- Carries a welding robot's wrist on one side and houses its two motors and belts.
- Datum: forearm roll axis; x forward, y left, z up.
- Forearm tube ends at x = 500: spigot 136 × 4, eight M6 on a 162 circle from 22.5°, a 4 mm dowel at z = 79.
- Wrist reducer: axis x = 1,040 along y, seat y = 102, pilot 66, eight M3 on 73.5. The wrist turns up to y = 90.
- Motors, 40 square and 106 long, point right from mounting plates at y = 108. Centres (x, z): 663, 46 and 616, 52. Each plate has four M4 on 22 × 62, turned 7°.
- Belts run between y = 115 and 143; a separate cover will follow the beam's edge.
- A 22 mm torch cable leaves the tube near y = −12, z = −6, in a 31 mm guide that ends at x = 696; a boot will close the beam round it.
- Side push: 340 N, 588 mm beyond the wrist axis.
- To zero the wrist, a gauge's two 4 mm pins enter from below: one the wrist at x = 1,040, y = 80, z = −44, the other the beam at x = 1,040, y = 110, z = −52.
- Spatter; 400 a year.

The cable needs the roll axis, so the structure moves to its left. A round bulb starts at the tube flange, encloses the motors and runs into a flat beam. A mouth in the bulb, 78 × 52 mm, lets the cable out along the open side.

This shape needs a core, and the wrist's reach asks for low weight: sand-cast A356, milled in two clampings.

Forward of the motors the beam is a channel, open to the left for the belts. Its floor is about 11 mm thick and its rim 10 mm wide. It starts at y = 92, leaving 2 mm to the wrist. At x = 850 the side push bends it with 340 × 0.778 = 265 N m. The channel, about 145 mm high, then sees some 42 MPa without help from its cover.

Reducer seat, motor seat and cover face are milled from the same side.

CAD program (FreeCAD, mm):

```python
"""Side beam, in the brief's axes. x = 0 lies over the elbow's axis, J3; J5 bends the wrist, and J6 turns its flange."""

import math
import FreeCAD as App
import Part
from FreeCAD import Vector

FOREARM_LENGTH = 1040  # J3 to the wrist point, along the roll axis
STOCK = 3  # on the machined faces of castings
DRAFT = 1.5
SLOPE = math.tan(math.radians(DRAFT))


def plane(origin, x_dir, z_dir):
    return App.Placement(origin, App.Rotation(x_dir, z_dir.cross(x_dir), z_dir, "ZXY"))


def up(z, x=0, y=0):
    return plane(Vector(x, y, z), Vector(1, 0, 0), Vector(0, 0, 1))  # (u, v) = (x, y)


def down(z, x=0, y=0):
    return plane(Vector(x, y, z), Vector(1, 0, 0), Vector(0, 0, -1))  # (u, v) = (x, -y)


def left(y, x=0, z=0):
    return plane(Vector(x, y, z), Vector(1, 0, 0), Vector(0, 1, 0))  # (u, v) = (x, -z)


def right(y, x=0, z=0):
    return plane(Vector(x, y, z), Vector(1, 0, 0), Vector(0, -1, 0))  # (u, v) = (x, z)


def front(x, y=0, z=0):
    return plane(Vector(x, y, z), Vector(0, 1, 0), Vector(1, 0, 0))  # (u, v) = (y, z)


def rear(x, y=0, z=0):
    return plane(Vector(x, y, z), Vector(0, 1, 0), Vector(-1, 0, 0))  # (u, v) = (y, -z)


def polar(r, angle):
    return r * math.cos(math.radians(angle)), r * math.sin(math.radians(angle))


def ring(count, d, start=0):
    """Evenly spaced spots on a circle."""
    return [polar(d / 2, start + k * 360 / count) for k in range(count)]


def four(across, high, u=0, v=0):
    return [(u + a * across / 2, v + b * high / 2) for a, b in ((-1, -1), (1, -1), (1, 1), (-1, 1))]


def oblong(across, high, r, u=0, v=0):
    """The corners (u, v, radius) of a rounded rectangle."""
    return [(*p, r) for p in four(across, high, u, v)]


def flipped(points):
    """The same spots or corners as seen from the other side."""
    return [(p[0], -p[1], *p[2:]) for p in reversed(points)]


def turned_by(points, angle, u=0, v=0):
    c, s = polar(1, angle)
    return [(u + c * p[0] - s * p[1], v + s * p[0] + c * p[1], *p[2:]) for p in points]


def inset(corners, by, least=3):
    """An anticlockwise outline with every side moved inward."""
    points = [Vector(c[0], c[1], 0) for c in corners]
    moved = []
    for k, (u, v, r) in enumerate(corners):
        a = (points[k] - points[k - 1]).normalize()
        b = (points[(k + 1) % len(points)] - points[k]).normalize()
        shift = Vector(-a.y - b.y, a.x + b.x, 0) * (by / (1 + a.dot(b)))
        moved.append((u + shift.x, v + shift.y, r and max(r - math.copysign(1, a.cross(b).z) * by, least)))
    return moved


def outline(corners):
    """A face from corners (u, v) or (u, v, radius)."""
    points, ends, edges = [Vector(c[0], c[1], 0) for c in corners], [], []
    for k, (p, corner) in enumerate(zip(points, corners)):
        r = corner[2] if len(corner) > 2 else 0
        if not r:
            ends.append([p])
            continue
        a = (points[k - 1] - p).normalize()
        b = (points[(k + 1) % len(points)] - p).normalize()
        half = math.acos(max(-1, min(1, a.dot(b)))) / 2
        reach = r / math.tan(half)
        ends.append([p + a * reach, p + (a + b).normalize() * (r / math.sin(half) - r), p + b * reach])
    for here, following in zip(ends, ends[1:] + ends[:1]):
        if len(here) == 3:
            edges.append(Part.Arc(*here).toShape())
        if (following[0] - here[-1]).Length > 1e-6:
            edges.append(Part.LineSegment(here[-1], following[0]).toShape())
    return Part.Face(Part.Wire(edges))


def spun(profile, at=App.Placement()):
    """A body of revolution about the z of that plane, from corners (r, z) or (r, z, radius)."""
    face = outline(profile).rotated(Vector(0, 0, 0), Vector(1, 0, 0), 90)
    return face.revolve(Vector(0, 0, 0), Vector(0, 0, 1), 360).transformed(at.toMatrix())


def prism(at, corners, height, draft=0, edge=0):
    """An outline drawn up from a plane, with draft and a rounded far edge."""
    base = outline(corners)
    if draft:
        far = outline(inset(corners, height * math.tan(math.radians(draft)))).translated(Vector(0, 0, height))
        body = Part.makeLoft([base.OuterWire, far.OuterWire], True, True)
    else:
        body = base.extrude(Vector(0, 0, height))
    if edge:
        body = body.makeFillet(edge, [e for e in body.Edges if e.CenterOfMass.z > height - 0.01])
    return body.transformed(at.toMatrix())


def rod(at, d, low, high):
    return Part.makeCylinder(d / 2, high - low, at.multVec(Vector(0, 0, low)), at.Rotation.multVec(Vector(0, 0, 1)))


def block(x0, x1, y0, y1, z0, z1):
    return Part.makeBox(x1 - x0, y1 - y0, z1 - z0, Vector(x0, y0, z0))


def spline_poles(points, start, end):
    """The poles of a cubic spline through points at parameters 0, 1, 2..., with its end tangents."""
    first, last = points[0] + start * (1 / 3), points[-1] - end * (1 / 3)
    sums = [p * 6 for p in points[1:-1]]
    sums[0] = sums[0] - first * 1.5
    sums[-1] = sums[-1] - last * 1.5
    diagonal = [3.5] + [4.0] * (len(sums) - 2) + [3.5]
    for i in range(1, len(sums)):
        sums[i] = sums[i] - sums[i - 1] * (1 / diagonal[i - 1])
        diagonal[i] -= 1 / diagonal[i - 1]
    inner = [sums[-1] * (1 / diagonal[-1])]
    for i in range(len(sums) - 2, -1, -1):
        inner.append((sums[i] - inner[-1]) * (1 / diagonal[i]))
    return [points[0], first, *reversed(inner), last, points[-1]]


def cross_section(x, y0, y1, z0, z1, n_top, n_low, mid, slope):
    """The outline across x: y0 to y1 wide at the parting mid, z0 to z1 high; n is 2 for an ellipse, 6 for a full section."""
    y, half, edges = (y0 + y1) / 2, (y1 - y0) / 2, []
    for high, power in ((z1 - mid, n_top), (z0 - mid, n_low)):
        lean = min(slope * abs(high), 0.6 * half)
        fine = []
        for k in range(201):
            t = k * math.pi / 200
            r = abs(math.sin(t)) ** (2 / power) if 0 < k < 200 else 0
            across = math.copysign(abs(math.cos(t)) ** (2 / power), math.cos(t))
            fine.append(Vector(x, y + (half - lean * r) * across, mid + high * r))
        run = [0]
        for a, b in zip(fine, fine[1:]):
            run.append(run[-1] + (b - a).Length)
        points = [fine[0]]
        for k in range(1, 12):
            s = run[-1] * k / 12
            i = sum(length <= s for length in run) - 1
            points.append(fine[i] + (fine[i + 1] - fine[i]) * ((s - run[i]) / (run[i + 1] - run[i])))
        points.append(fine[-1])
        ways = [Vector(0, -lean, way * high).normalize() * (run[-1] / 12) for way in (1, -1)]
        poles = spline_poles(points, *ways)
        if high < 0:
            poles.reverse()  # the lower half runs back to the start
        curve = Part.BSplineCurve()
        curve.buildFromPolesMultsKnots(poles, [4] + [1] * 11 + [4], [float(k) for k in range(13)], False, 3)
        edges.append(curve.toShape())
    return Part.Wire(edges)


def even(rows, count):
    """Rows at even steps, on curves that pass through the given ones and never overshoot them."""
    steps = [b[0] - a[0] for a, b in zip(rows, rows[1:])]
    rates = [[(v - u) / h for u, v in zip(a, b)] for a, b, h in zip(rows, rows[1:], steps)]
    slopes = [rates[0], *([2 * p * q / (p + q) if p * q > 0 else 0 for p, q in zip(a, b)] for a, b in zip(rates, rates[1:])), rates[-1]]
    out = []
    for i in range(count):
        s, k = i * sum(steps) / (count - 1), 0
        while k < len(steps) - 1 and s > steps[k]:
            s, k = s - steps[k], k + 1
        t, h = s / steps[k], steps[k]
        out.append([(1 + 2 * t) * (1 - t) ** 2 * a + t * (1 - t) ** 2 * h * p + t * t * (3 - 2 * t) * b + t * t * (t - 1) * h * q for a, b, p, q in zip(rows[k], rows[k + 1], slopes[k], slopes[k + 1])])
    return out


def sculpted(rows, mid, count):
    """A smooth body along x through rows (x, y0, y1, z0, z1, n above, n below)."""
    return Part.makeLoft([cross_section(*row, mid, 1.4 * SLOPE) for row in even(rows, count)], True, False, False, 8)


PITCH = {3: 0.5, 4: 0.7, 5: 0.8, 6: 1, 8: 1.25, 10: 1.5, 12: 1.75, 16: 2}  # ISO 261, coarse
CORE = {3: 2.5, 4: 3.3, 5: 4.2, 6: 5, 8: 6.8, 10: 8.5, 12: 10.2, 16: 14}
CENTRE = [(0, 0)]
PLAY = 0.12  # on pilots that are too large for the boring head
ZERO_D = 4  # of the zero hole; at zero the wrist is straight
OVER = 0.01  # of the tools, above the face that they enter


# Machined features, as the solids that they take away. The tool comes along the plane's z.


def drilled(at, spots, side):
    """The same turned tool at every spot."""
    tool = spun(side)
    return [tool.transformed((at * App.Placement(Vector(u, v, 0), App.Rotation())).toMatrix()) for u, v in spots]


def faced(at):
    return [rod(at, 2600, 0, 60)]


def levelled(at, d, rise):
    return [rod(at, d, 0, rise)]


def bored(at, d, depth, lead):
    """A seat with a lead-in chamfer; it is an H7 fit, unless PLAY widens it."""
    r = d / 2
    return drilled(at, CENTRE, [(0, -depth), (r, -depth), (r, -lead), (r + lead + OVER, OVER), (0, OVER)])


def pocketed(at, corners, rise):
    return [prism(at, corners, rise)]


def reamed(at, spots, d, depth, rise=0, point=0.36, spare=1):
    """point is the height of the drill's point over its radius: 140 degrees on the mill; 0.6 is the jig's 118. spare is drilled beyond the reamer."""
    r, top = d / 2, rise + OVER
    return drilled(at, spots, [(0, -depth - spare - point * r), (r - 0.1, -depth - spare), (r - 0.1, -depth), (r, -depth), (r, top), (0, top)])


def tapped(at, spots, d, thread):
    """thread is the length of full thread."""
    r, core, depth = d / 2, CORE[d] / 2, thread + 2.5 * PITCH[d]
    return drilled(at, spots, [(0, -depth - 0.36 * core), (core, -depth), (core, -thread), (r, -thread), (r, OVER), (0, OVER)])


def zero_hole(at, depth=5):
    """One of an axis's two mastering holes. At zero a gauge with two pins side by side enters both."""
    return reamed(at, CENTRE, ZERO_D, depth, rise=1, point=0.6, spare=0.5)


TUBE_END = 500
TUBE_FLANGE_R = 87
BEAM_IN = 92
BEAM_FACE = 128
TIP_R = 52
BEAM = [(578, -24, 22), (700, -36, 200), (850, -TIP_R, 400), (FOREARM_LENGTH + TIP_R, -TIP_R, 40), (FOREARM_LENGTH + TIP_R, TIP_R - 9, 30), (750, 114, 300), (583, 114, 26)]  # (x, z, radius)
BULB = [(TUBE_END + 10, -82, 82, -82, 82, 2, 2), (550, -81, 90, -80, 86, 2.3, 2), (590, -76, 100, -77, 91, 3, 2), (630, -58, 104, -68, 92, 3.6, 2.2), (675, -22, 106, -53, 90, 4.2, 2.5), (720, 30, 107, -42, 82, 4, 3), (775, 70, 108, -37, 66, 3.4, 3), (850, 94, 110, -30, 40, 3, 3)]


def beam_skin():
    slab = prism(right(BEAM_FACE + STOCK), BEAM, BEAM_FACE + STOCK - BEAM_IN)
    slab = slab.cut(prism(front(TUBE_END), [(BEAM_IN - 9, -200), (BEAM_IN + 200 * SLOPE, -200), (BEAM_IN, 0), (BEAM_IN + 200 * SLOPE, 200), (BEAM_IN - 9, 200)], 700)).removeSplitter()
    skin = sculpted(BULB, 0, count=16)
    skin = skin.fuse(spun([(0, TUBE_END - STOCK), (TUBE_FLANGE_R, TUBE_END - STOCK), (TUBE_FLANGE_R, TUBE_END + 18, 4), (70, TUBE_END + 36), (0, TUBE_END + 36)], front(0)))
    skin = skin.fuse(prism(up(0), oblong(126, 66, 14, 643, 86), 88, 3, 8))  # over the wrist's motors
    return skin.fuse(slab).removeSplitter()


TUBE_SCREWS = ring(8, 162, 22.5)
TUBE_SPIGOT = 136
BEAM_DOWEL = [(0, 79)]
BEAM_RIM = 10
BEAM_FLOOR = 102
MOTOR_SEAT = 108
BELT_RISE = 7
J5_BELT_SPAN = 380
J6_BELT_SPAN = 427.5
J5_MOTOR_AT, J6_MOTOR_AT = [(FOREARM_LENGTH - polar(span, BELT_RISE)[0], polar(span, BELT_RISE)[1]) for span in (J5_BELT_SPAN, J6_BELT_SPAN)]
MOTORS_AT = ((J5_MOTOR_AT[0] + J6_MOTOR_AT[0]) / 2 + 2, (J5_MOTOR_AT[1] + J6_MOTOR_AT[1]) / 2)
MOTOR_PLATE_SLOTS = four(22, 62)
J5_PILOT = 66
J5_CASE_SCREWS = ring(8, 73.5, 22.5)
BEAM_COVER_SCREWS = [(585, 8), (589, 96), (700, 109), (700, -30.5), (850, 88), (850, -46), (990, 59.3), (990, -47), (1087, -5)]
MOUTH = oblong(78, 52, 25, -12, -2)  # the wrist's motors are plugged through it, and then a boot closes it round the torch cable's guide


def beam_room():
    """The bulb's room and its mouth for the torch cable; the belt trough; the windows between them."""
    trough = prism(right(BEAM_FACE + STOCK + 1), inset(BEAM, BEAM_RIM), BEAM_FACE + STOCK + 1 - BEAM_FLOOR - 1, edge=3)
    trough = trough.cut(block(TUBE_END, 702, 80, MOTOR_SEAT + STOCK, -100, 200))
    trough = trough.cut(rod(left(0, FOREARM_LENGTH), 110, 80, BEAM_FLOOR + STOCK)).removeSplitter()
    room = sculpted(BULB_ROOM, 0, count=12)
    room = room.fuse(rod(front(0), TUBE_SPIGOT - 2 * STOCK, TUBE_END - STOCK - 1, TUBE_END + 16))
    room = room.fuse(prism(front(560), MOUTH, 200))
    room = room.fuse(prism(right(BEAM_FACE, *MOTORS_AT), turned_by(oblong(98, 47, 3, -2), -BELT_RISE), 60))
    room = room.fuse(rod(left(0, FOREARM_LENGTH), J5_PILOT - 2 * STOCK, BEAM_IN - 4, BEAM_FACE))
    return room.fuse(trough).removeSplitter()


BULB_ROOM = [(TUBE_END + 12, -64, 64, -64, 64, 2, 2), (550, -72, 78, -72, 79, 2.3, 2), (590, -67, 88, -68, 84, 3.2, 2), (630, -47, 89, -59, 85, 4, 2.2), (662, -22, 89, -49, 84, 5, 2.4), (688, 4, 89, -42, 80, 5, 2.6), (720, 41, 89, -32, 70, 4, 3), (745, 62, 89, -26, 60, 3.5, 3)]
J5_SEAT = left(BEAM_FLOOR, FOREARM_LENGTH)
BEAM_CUTS = [
    # cover face
    faced(left(BEAM_FACE)),
    # cover screws
    tapped(left(BEAM_FACE), flipped(BEAM_COVER_SCREWS), 4, 10),
    # motor seat
    pocketed(left(MOTOR_SEAT), flipped(turned_by(oblong(104, 82, 4.5), -BELT_RISE, *MOTORS_AT)), BEAM_FACE - MOTOR_SEAT + 1),
    # motor plate screws
    tapped(left(MOTOR_SEAT), flipped([p for at in (J5_MOTOR_AT, J6_MOTOR_AT) for p in turned_by(MOTOR_PLATE_SLOTS, -BELT_RISE, *at)]), 4, 9),
    # J5 reducer seat
    levelled(J5_SEAT, 83, BEAM_FACE - BEAM_FLOOR + 1),
    # J5 reducer pilot
    bored(J5_SEAT, J5_PILOT, BEAM_FLOOR - BEAM_IN + 1, 0.5),
    # J5 reducer screws
    tapped(J5_SEAT, J5_CASE_SCREWS, 3, 11),
    # flange
    faced(rear(TUBE_END)),
    # pilot for the tube
    bored(rear(TUBE_END), TUBE_SPIGOT + PLAY, 6, 1),
    # tube bolts
    tapped(rear(TUBE_END), TUBE_SCREWS, 6, 15),
    # beam dowel
    reamed(rear(TUBE_END), flipped(BEAM_DOWEL), 4, 6),
]
BEAM_JIG = [zero_hole(down(-TIP_R, FOREARM_LENGTH, 110))]  # J5 zero hole

beam = beam_skin().cut(beam_room()).removeSplitter()
for tools in BEAM_CUTS + BEAM_JIG:
    beam = beam.cut(tools)

result = beam
Part.show(result)
```
